Operators set wafer pods on a sliding table. Its drive, cables and circuit board lie on a shelf below and must be covered. Datum: the port plate's front face, x from the middle, y outward, z = 0 on the shelf's top.

- Shelf: x ±197, out to y 485.5, 15 thick, free at its sides and front.
- What lies on the shelf reaches up to z 70.
- The table's underside is at z 78. It slides 70 outward. Docked, it covers x ±150, y 56 to 318; its outer corners are cut off, down to x ±115 at the end.
- The table's support rises from the slide: x ±100, y 136 to 196 docked. An actuator 34 across hangs from the table at (0, 221) docked. Both move with it. Four M5 screws, undone from above, hold the table to its support; its leads and an air tube run down to the shelf.
- The cover must come off for service, and is wiped with alcohol and water.
- 80 a year, two per machine.

The top has only 8 of height to lie in, between the cables at z 70 and the table at z 78. Sheet of 1.5 with its upper face at z 74 leaves 2.5 below and 4 above.

It is DC01 steel, laser-cut, folded down at both sides and the front, and powder-coated. At 80 a year this needs no mould. The folds stiffen the sheet and reach 5 below the shelf, so its edge is hidden too.

One opening, 208 x 178, lets the support and the actuator travel. It runs from y 132 to 310, with 4 round the support and at least 2 beyond the actuator. The table spans y 126 to 318 at both ends of its stroke, so the opening is always roofed.

Four M4 screws, two a side, go into the shelf's edges. The top and front stay free of heads and are easy to wipe. At the back, a gap of 0.5 keeps the sheet off the port plate.

The sides stand 395 apart inside, 1 more than the shelf's width. At just 394, a coat of about 0.1 a side would make them 0.2 too tight; at 395 it leaves 0.8 for the folds' tolerance, and the screws draw the sides in.

The table is larger than the opening, so it comes off before the cover: undo its four screws, lift it, and unplug its leads and air tube. Then the cover's own four screws free it.

The part in FreeCAD (millimetres):

```python
"""Stage cover. Here y counts from the port plate's back, 15 behind the brief's datum, and z from the floor, 810 below it."""

import FreeCAD as App
import Part
from FreeCAD import Vector
import math

X, Y, Z = Vector(1, 0, 0), Vector(0, 1, 0), Vector(0, 0, 1)
SIDES = (-1, 1)
CLEARANCE_D = {4: 4.5}


def about(half, middle=0):
    return middle - half, middle + half


def grown(span, by):
    return span[0] - by, span[1] + by


def mid(span):
    return (span[0] + span[1]) / 2


DEPTH = 650
OVERALL_DEPTH = 1153
PANEL_GAP = 0.5
PORT_PLATE_T = 15
DOCK_STROKE = 70
DOCKED_Y = PORT_PLATE_T + 166
STAGE_X, SHELF_Z, STAGE_TOP, COVER_T = 197, (795, 810), 884, 1.5
STAGE_Y = OVERALL_DEPTH - DEPTH
SADDLE_X = about(100)
SADDLE_Y = about(30)
POD_LOCK_Y = 55


def outline(origin, u, v, corners):
    """A face through square corners (u, v) or (u, v, radius)."""
    points = [origin + u * c[0] + v * c[1] for c in corners]
    starts, middles, ends = [], [], []
    for i, (p, c) in enumerate(zip(points, corners)):
        radius = c[2] if len(c) > 2 else 0
        back = (points[i - 1] - p).normalize()
        ahead = (points[(i + 1) % len(points)] - p).normalize()
        starts.append(p + back * radius)
        middles.append(p + (back + ahead) * (radius * (1 - math.sqrt(0.5))))
        ends.append(p + ahead * radius)
    edges = []
    for i, c in enumerate(corners):
        edges.append(Part.LineSegment(ends[i - 1], starts[i]).toShape())
        if len(c) > 2:
            edges.append(Part.Arc(starts[i], middles[i], ends[i]).toShape())
    return Part.Face(Part.Wire(edges))


def slab(axis, corners, span):
    """An outline extruded over span; corners are (y, z) along X, (x, z) along Y and (x, y) along Z."""
    u, v = (Y, Z) if axis == X else (X, Z) if axis == Y else (X, Y)
    return outline(axis * span[0], u, v, corners).extrude(axis * (span[1] - span[0]))


def oblong(us, vs, radius):
    return [(us[0], vs[0], radius), (us[1], vs[0], radius), (us[1], vs[1], radius), (us[0], vs[1], radius)]


def folded(axis, path, t, span):
    """Sheet of thickness t folded along a path that turns square left, with its metal on the left of the way; the inside radius is t."""
    points = [Vector(p[0], p[1], 0) for p in path]
    lefts = [Z.cross(b - a).normalize() for a, b in zip(points, points[1:])]
    first, last = points[0] + lefts[0] * t, points[-1] + lefts[-1] * t
    near, far = [path[0]], [(first.x, first.y)]
    for p, a, b in zip(points[1:], lefts, lefts[1:]):
        q = p + (a + b) * t
        near.append((p.x, p.y, 2 * t))
        far.append((q.x, q.y, t))
    return slab(axis, [*near, path[-1], (last.x, last.y), *far[::-1]], span)


# The sides clear the shelf by a gap, for the coat and the folds; the screws draw them in.
x, low, bend = STAGE_X + PANEL_GAP + COVER_T, SHELF_Z[0] - 5, 2 * COVER_T + 0.5
top = folded(Y, [(x, low), (x, STAGE_TOP), (-x, STAGE_TOP), (-x, low)], COVER_T, (PORT_PLATE_T + PANEL_GAP, STAGE_Y - bend))
back = folded(X, [(STAGE_Y, low), (STAGE_Y, STAGE_TOP), (PORT_PLATE_T + PANEL_GAP, STAGE_TOP)], COVER_T, about(x - bend))
flange = Part.makeBox(2 * STAGE_X, COVER_T, STAGE_TOP - bend - low, Vector(-STAGE_X, STAGE_Y - COVER_T, low))
cover = top.multiFuse([back, flange]).removeSplitter()

saddle = slab(Z, oblong(grown(SADDLE_X, 4), (DOCKED_Y + SADDLE_Y[0] - 4, DOCKED_Y + DOCK_STROKE + POD_LOCK_Y + 19), 4), about(5, STAGE_TOP))
holes = [
    Part.makeCylinder(CLEARANCE_D[4] / 2, COVER_T, Vector(s * x, y, mid(SHELF_Z)), X * -s)
    for s in SIDES
    for y in (100, 440)
]

result = cover.cut([saddle, *holes]).removeSplitter()
Part.show(result)
```
